- A short straight link for a student robot built by hand from a grid kit. The same piece serves as crank, coupler, upright and paddle flank.
- Seven round holes in line, 8 mm apart, for two kinds of pin: 4.8 mm with friction ribs, 4.96 mm across the ribs, and smooth 4.7 mm, on which the joints turn. Layers stack at 8 mm.
- Each pin has a collar 5.5 mm across and 1.7 mm thick, centred on the boundary between two layers. Its spring lips, also 5.5 mm across, catch 7.0 mm from that boundary and end at 7.8 mm.
- In the coupler's place, another member's edge passes 4.4 mm from the line of holes.
- Worst load, as a crank in a motor stall: 25 N on an end pin, and 140 N mm of bending across a hole 8 mm from the middle.
- Indoor use; pins are pushed in and pulled out many times.
- 400,000 a year.

Four jobs and 400,000 pieces a year call for one symmetrical moulding. ABS is stiff, holds its size and lets pins snap in repeatedly.

The beam is 55.6 mm long, 7.8 mm thick and 7.6 mm wide. It leaves 0.2 mm between layers and 0.6 mm to the passing member. Holes are 4.9 mm at mid-thickness, where the core pins of the two mould halves meet, and open by 0.6 degrees toward both faces. At the middle they squeeze the friction ribs by 0.06 mm and leave a smooth pin 0.2 mm of play. A recess of 5.6 x 0.9 mm at each end takes half a collar on one side and the lips on the other, so beams lie flat on each other.

Waisted pockets between the holes leave a 1.2 mm web and rings round the holes, so no thick lump sinks as it cools. The gate sits on a web.

Across a hole the section has about 200 mm⁴, so 140 N mm gives 140 x 3.8 / 200 = 2.7 MPa, which is little for ABS.

The part in CadQuery (millimetres):

```python
"""Beam 7."""

import math
import cadquery as cq

DRAFT = 1  # degrees on moulded walls
FINE_DRAFT = 0.6  # in the pin holes and the pockets
PITCH = 8
BEAM_W = 7.6
BEAM_T = 7.8
HOLE_D = 4.9
MOUTH_D = 5.6
MOUTH_DEPTH = 0.9
POCKET_W, POCKET_RING_R, POCKET_FLOOR = 5.4, 3.75, 1.2  # the waisted pockets between holes
POCKET_FILLET = 0.25


def pin_hole(taper):
    """Drafted to its middle."""
    step, slope = BEAM_T / 2 - MOUTH_DEPTH, math.tan(math.radians(taper))
    upper = [
        (HOLE_D / 2 + step * slope, step),
        (MOUTH_D / 2, step),
        (MOUTH_D / 2 + slope, PITCH / 2),
        (0, PITCH / 2),
    ]
    lower = [(r, -z) for r, z in reversed(upper)]
    return (
        cq.Workplane("XZ")
        .polyline([(HOLE_D / 2, 0)] + upper + lower)
        .close()
        .revolve(360, (0, 0), (0, 1))
    )


def web_pockets():
    """The upper and the lower one."""
    # centre of a corner fillet, and where it meets the ring round the pin hole
    y = POCKET_W / 2 - POCKET_FILLET
    x = PITCH / 2 - math.sqrt((POCKET_RING_R + POCKET_FILLET) ** 2 - y**2)
    ratio = POCKET_RING_R / (POCKET_RING_R + POCKET_FILLET)
    ring_x, ring_y = PITCH / 2 - ratio * (PITCH / 2 - x), ratio * y
    waist = PITCH / 2 - POCKET_RING_R
    return (
        cq.Workplane("XY", origin=(0, 0, -BEAM_T / 2))
        .moveTo(-x, POCKET_W / 2)
        .lineTo(x, POCKET_W / 2)
        .tangentArcPoint((ring_x, ring_y), relative=False)
        .threePointArc((waist, 0), (ring_x, -ring_y))
        .tangentArcPoint((x, -POCKET_W / 2), relative=False)
        .lineTo(-x, -POCKET_W / 2)
        .tangentArcPoint((-ring_x, -ring_y), relative=False)
        .threePointArc((-waist, 0), (-ring_x, ring_y))
        .tangentArcPoint((-x, POCKET_W / 2), relative=False)
        .close()
        .extrude((BEAM_T - POCKET_FLOOR) / 2, taper=FINE_DRAFT)
        .mirror("XY", union=True)
    )


count = 7

holes = [(k * PITCH, 0) for k in range(count)]
webs = [((k + 0.5) * PITCH, 0) for k in range(count - 1)]
length = (count - 1) * PITCH

pin = pin_hole(FINE_DRAFT).val()
pockets = web_pockets().val()

beam = (
    cq.Workplane("XY")
    .moveTo(length / 2, 0)
    .slot2D(length + BEAM_W, BEAM_W)
    .extrude(BEAM_T / 2, taper=DRAFT)
    .mirror("XY", union=True)
)
for place in holes:
    beam = beam.cut(cq.Workplane(obj=pin.moved(cq.Location(cq.Vector(*place, 0)))))
for place in webs:
    beam = beam.cut(cq.Workplane(obj=pockets.moved(cq.Location(cq.Vector(*place, 0)))))

result = beam
```
